When a surge cartridge overheats and its solder melts, this part must lift a brass strip off its pad, cover the pad against an arc of 500 A at 600 V DC, and turn a front window from green to red. From its 2 mm pivot post, with x forward, y down and z up from the strip's foot, the 8 x 5.6 mm pad is centred at (25.1, 1.8), the strip slopes up at 40° from y = 0.6 to a flat at z = 2.8, and a spring pulls 6.5 N from (31.1, -18) toward (40.6, 14). It turns 26° to a wall at y = 13.6, starting below another at y = -21.6, and reaches through a gap at x = 36.3 to 37.3, y = -13.5 to 12.6, to hide a red wall behind the 4.6 mm window at y = -16.5; room is 44.4 mm in radius and 7.8 mm in height, air reaches 70 °C, and 200,000 are needed a year, two per device.

One spring stroke has to lift, cover and signal, so shutter and flag are a single moulding. PA6-GF30 V0 insulates, resists burning, and creeps less than plain nylon under a spring that pulls for years at up to 70 °C. All features stand on one face, so the mould needs no slides.

The spring acts 34.9 mm from the pivot and the strip is 25.1 mm away, so the edge pushes with 6.5 x 34.9 / 25.1 = 9 N. That edge is a 40° wedge, 0.5 mm thick at its tip, lying under the strip's slope. Once the solder melts, it raises the strip by the plate's 1.2 mm and the plate slides between strip and pad. After 26° the plate covers the pad with at least 5 mm to spare all round.

The flag is a curved wall at 44 mm radius. It moves 44 x 0.454 = 20 mm, well clear of the 4.6 mm window. A neck joins it to the shutter through the gap.

The model, in OpenSCAD:

```openscad
// Lever. Arc shutter and flag in one: its wedge lifts the trip strip off the molten solder, and its plate closes over the pad.
// The axes run as in the brief, but the origin is the case's: the pivot's axis, level with the strip's foot, is at [3.9, 4, 8.6].

$fn = 96;
ARC_FN = 360;    // for the large radii
eps = 0.01;

WALL = 1.4;
DRAFT = 0.5;
SEAM = 0.1;
PLAY = 0.2;
BLADE_T = 1;
CASE_T = 17.8;
LID_Z = CASE_T - WALL;
MOV_T = 4.5;
FOIL = 0.5;
MOV_TOP = WALL + FOIL + MOV_T;
WELL_Y = 17.6;
PIVOT = [3.9, 4];
PIN_D = 2;
HUB_R = 2.3;
DECK = 10.4;
SWING = 26;
TRIP_X = 29;
TRIP_W = 8;
PAD_H = 1.5;
SOLDER_T = 0.2;
PAD_TOP = MOV_TOP + FOIL + PAD_H;
LEVER_Z = PAD_TOP + SOLDER_T;
LEVER_T = 1.2;
EDGE_T = 0.5;
WEDGE = 40;
GATE_Y = -9.5;
SHUTTER_R = 38;
HEEL_Y = PIVOT.y + EDGE_T / tan(WEDGE);    // the trip strip's ramp lies on the shutter's wedge
KNEE_Y = HEEL_Y - (DECK + BLADE_T - LEVER_Z) / tan(WEDGE);
FLAG_R = 44;
FLAG_T = 1.2;
HOOK_PIN = [35, -14];
HOOK_D = 3;
WINDOW_Y = -12.5;

top = 0.6 - WELL_Y - PIVOT.y;
gate = GATE_Y + 0.4 - PIVOT.y;
flag_end = WINDOW_Y - 3.4 - PIVOT.y;
stop = (WELL_Y - SEAM - PIVOT.y) / sin(SWING);    // from here its edge lands on the well's wall

function xy(c) = [c[0], c[1]];
function unit(v) = v / norm(v);

// How far a drafted flank draws in over a height.
function draw_in(height) = height * tan(DRAFT);

// The arc of radius r that rounds corner b between its neighbours a and c.
function fillet(a, b, c, r, steps = 24) =
    let (
        u = unit(a - b),
        v = unit(c - b),
        half = acos(u * v) / 2,
        inward = unit(u + v),
        centre = b + inward * r / sin(half),
        middle = atan2(-inward.y, -inward.x),
        sweep = (cross(-u, v) > 0 ? 1 : -1) * (180 - 2 * half)
    )
    [for (i = [0 : steps])
        let (angle = middle + sweep * (i / steps - 0.5))
        centre + r * [cos(angle), sin(angle)]];

// A polygon whose corners are [x, y] or [x, y, radius].
module outline(corners) {
    n = len(corners);
    polygon([for (i = [0 : n - 1])
        let (c = corners[i])
        each len(c) == 3
            ? fillet(xy(corners[(i + n - 1) % n]), xy(c), xy(corners[(i + 1) % n]), c[2])
            : [c]]);
}

module plate() {
    linear_extrude(LEVER_T)
        difference() {
            intersection() {
                union() {
                    outline([
                        [0, -HUB_R], [17, top, 4], [32.4, top, 1],
                        [35.6, gate, 0.5], [SHUTTER_R, gate, 0.5], [SHUTTER_R, flag_end],
                        [FLAG_R, flag_end], [FLAG_R, -8], [SHUTTER_R - 1, -8, 1],
                        [stop + 4, -4 * tan(SWING), 1], [stop, 0], [0, 0]
                    ]);
                    circle(HUB_R);
                }
                circle(FLAG_R, $fn = ARC_FN);
            }
            circle((PIN_D + PLAY) / 2);
        }
}

module wedge() {
    translate([TRIP_X, 0, 0])
        rotate([90, 0, 90])
            linear_extrude(2 * TRIP_W, center = true)
                polygon([[HEEL_Y, LEVER_Z], [HEEL_Y, DECK + BLADE_T], [KNEE_Y, DECK + BLADE_T]]);
}

// An arc wall whose flanks all draw in towards the top.
module flag(height) {
    size = [FLAG_R - SHUTTER_R, -11 - flag_end];
    inset = draw_in(height);
    difference() {
        intersection() {
            translate([(SHUTTER_R + FLAG_R) / 2, (flag_end - 11) / 2, 0])
                linear_extrude(height, scale = [1 - 2 * inset / size.x, 1 - 2 * inset / size.y])
                    square(size, center = true);
            cylinder(h = height, r1 = FLAG_R, r2 = FLAG_R - inset, $fn = ARC_FN);
        }
        translate([0, 0, -eps])
            cylinder(h = height + 2 * eps,
                     r1 = FLAG_R - FLAG_T - draw_in(eps),
                     r2 = FLAG_R - FLAG_T + draw_in(height + eps), $fn = ARC_FN);
    }
}

module pin(height) {
    cylinder(h = height, r1 = HOOK_D / 2, r2 = HOOK_D / 2 - draw_in(height));
}

module lever() {
    difference() {
        translate([PIVOT.x, PIVOT.y, LEVER_Z]) plate();
        wedge();
    }
    translate([PIVOT.x, PIVOT.y, LEVER_Z + LEVER_T - eps])
        flag(LID_Z - 2 * PLAY - LEVER_Z - LEVER_T + eps);
    translate([HOOK_PIN.x, HOOK_PIN.y, LEVER_Z + LEVER_T - eps])
        pin(LID_Z - PLAY - LEVER_Z - LEVER_T + eps);
}

lever();
```
